Design the holder for one ball of a turntable bearing. Five go into each robot arm, so 5,000 a year.

The ball is acetal, 6 mm across, and turns on a steel pin 1.6 mm thick and 9.5 mm long that lies along the turntable's radius. Measured from the deck's top face, the pin's centre is at 8.6 mm and the turntable's underside at 11.6 mm, resting on the ball. Ball and pin are dropped in from above.

The deck is 3.2 mm thick. At each place it has a slot 5.8 mm long, along the radius, and 2.4 mm wide, open to a screwdriver from below.

One ball may carry 22 N. Up to 5.8 mm above the deck, a motor case allows only 5.3 mm from the holder's axis; higher up there is 7 mm along the radius. The turntable's screw heads pass 10.1 mm above the deck. Dry indoor use, slow turning.

At 5,000 a year a small mould pays, and black nylon takes a thread-forming screw well. The holder is a narrow stem that widens into a bowl, with two ears for the pin.

The stem is 5.6 mm across and clears the motor case. Under 22 N it sees about 1 MPa. The bowl is 6.8 mm inside, 0.4 mm round the ball. The pin lies in a groove 1.7 mm wide and 9.7 mm long, open at the top; the turntable above the ball keeps both in place. The rim is level with the pin's top at 9.4 mm, so passing screw heads clear it by 0.7 mm.

Two keys under the stem fit the deck's slot and hold the pin radial. Between them a 1.7 mm hole takes a 2.2 × 8 mm screw from below, whose tip ends 0.8 mm under the ball.

The outside only narrows downward from the rim, with 0.85 to 1° of draft; only the two keys, 1.6 mm deep, have straight sides. The mould parts at the rim, and one core forms bowl, groove and hole.

The part in CadQuery (millimetres):

```python
"""Roller cradle. The pin lies along x in an open groove, where the turntable traps it; two keys under the stem keep it radial."""

from math import radians, tan
import cadquery as cq

SHEET = 3.2  # 1/8 inch polycarbonate
TAPPING_PILOT = 1.7
HORN_TOP = 14.5  # from the deck's underside to the face of the motor's horn, which turns the turntable; without the washer below
ROLLER_D = 6
AXLE_D, AXLE_L, AXLE_PLAY = 1.6, 9.5, 0.2
HORN_SHIM = 0.3  # nominal washer between the motor's shaft and horn; the real one, 0.1 to 0.6, is chosen at assembly so that the turntable lies on all five balls
AXLE_Z = HORN_TOP + HORN_SHIM - SHEET - ROLLER_D / 2  # the pin's centre above the deck's top face, where z = 0
CRADLE_H, CRADLE_STEM, CRADLE_WALL, CRADLE_POCKET = AXLE_Z + AXLE_D / 2, 5.6, 1.3, 6.8
CRADLE_KEY = (1.3, 2.2, 1.6)
DRAFT = 1


def corner(x, y):
    return cq.selectors.NearestToPointSelector((x, y, 0))


def cradle_pocket():
    """The room in a cradle: a bowl for the roller, and a groove for its pin."""
    radius, floor, groove = CRADLE_POCKET / 2, AXLE_Z - CRADLE_POCKET / 2, AXLE_D + AXLE_PLAY / 2
    half = (
        cq.Sketch()
        .polygon([(0, floor), (radius - (CRADLE_H - floor) * tan(radians(DRAFT)), floor), (radius, CRADLE_H), (0, CRADLE_H), (0, floor)])
        .vertices(corner(radius, floor))
        .fillet(2)
    )
    room = cq.Workplane("XZ").placeSketch(half).revolve(360, (0, 0, 0), (0, 1, 0))
    groove_z = AXLE_Z + (groove - AXLE_D) / 2
    slot = (
        cq.Workplane("YZ")
        .moveTo(-groove / 2, groove_z + AXLE_D)
        .lineTo(-groove / 2, groove_z)
        .threePointArc((0, groove_z - groove / 2), (groove / 2, groove_z))
        .lineTo(groove / 2, groove_z + AXLE_D)
        .close()
        .extrude((AXLE_L + AXLE_PLAY) / 2, both=True)
    )
    return room.union(slot)


stem, bowl, lean = CRADLE_STEM / 2, CRADLE_POCKET / 2 + CRADLE_WALL, tan(radians(DRAFT))
ear, ear_w, ear_h = (AXLE_L + AXLE_PLAY) / 2 + CRADLE_WALL, AXLE_D + 2 * CRADLE_WALL, AXLE_D + CRADLE_WALL
neck, belly = AXLE_Z - CRADLE_POCKET / 2 - CRADLE_WALL, CRADLE_H - ear_h
pocket = cradle_pocket()

half = (
    cq.Sketch()
    .polygon([(0, 0), (stem, 0), (stem + lean * neck, neck), (bowl - lean * ear_h, belly - 0.5), (bowl, CRADLE_H), (0, CRADLE_H), (0, 0)])
    .vertices(corner(stem, neck) + corner(bowl, belly - 0.5))
    .fillet(0.8)
)
ears = (
    cq.Workplane(cq.Plane((0, 0, CRADLE_H), (1, 0, 0), (0, 0, -1)))
    .placeSketch(cq.Sketch().rect(2 * ear, ear_w).vertices().fillet(1))
    .extrude(ear_h, taper=DRAFT)
)
keys = (
    cq.Sketch()
    .rarray(CRADLE_STEM - CRADLE_KEY[0], 1, 2, 1)
    .rect(*CRADLE_KEY[:2])
    .reset()
    .vertices()
    .fillet(0.3)
    .reset()
    .circle(stem, mode="i")
)

cradle = (
    cq.Workplane("XZ")
    .placeSketch(half)
    .revolve(360, (0, 0, 0), (0, 1, 0))
    .union(ears)
    # the upright edges between the ears and the bowl
    .edges()
    .filter(lambda e: belly + 0.5 < e.Center().z < CRADLE_H - 0.5 and bowl - 0.8 < abs(e.Center().x) < bowl - 0.2)
    .fillet(CRADLE_WALL / 2)
    .union(cq.Workplane("XY").placeSketch(keys).extrude(-CRADLE_KEY[2]))
    .cut(pocket)
    .cut(cq.Workplane("XY").circle(TAPPING_PILOT / 2).extrude(CRADLE_H))
)

result = cradle
```
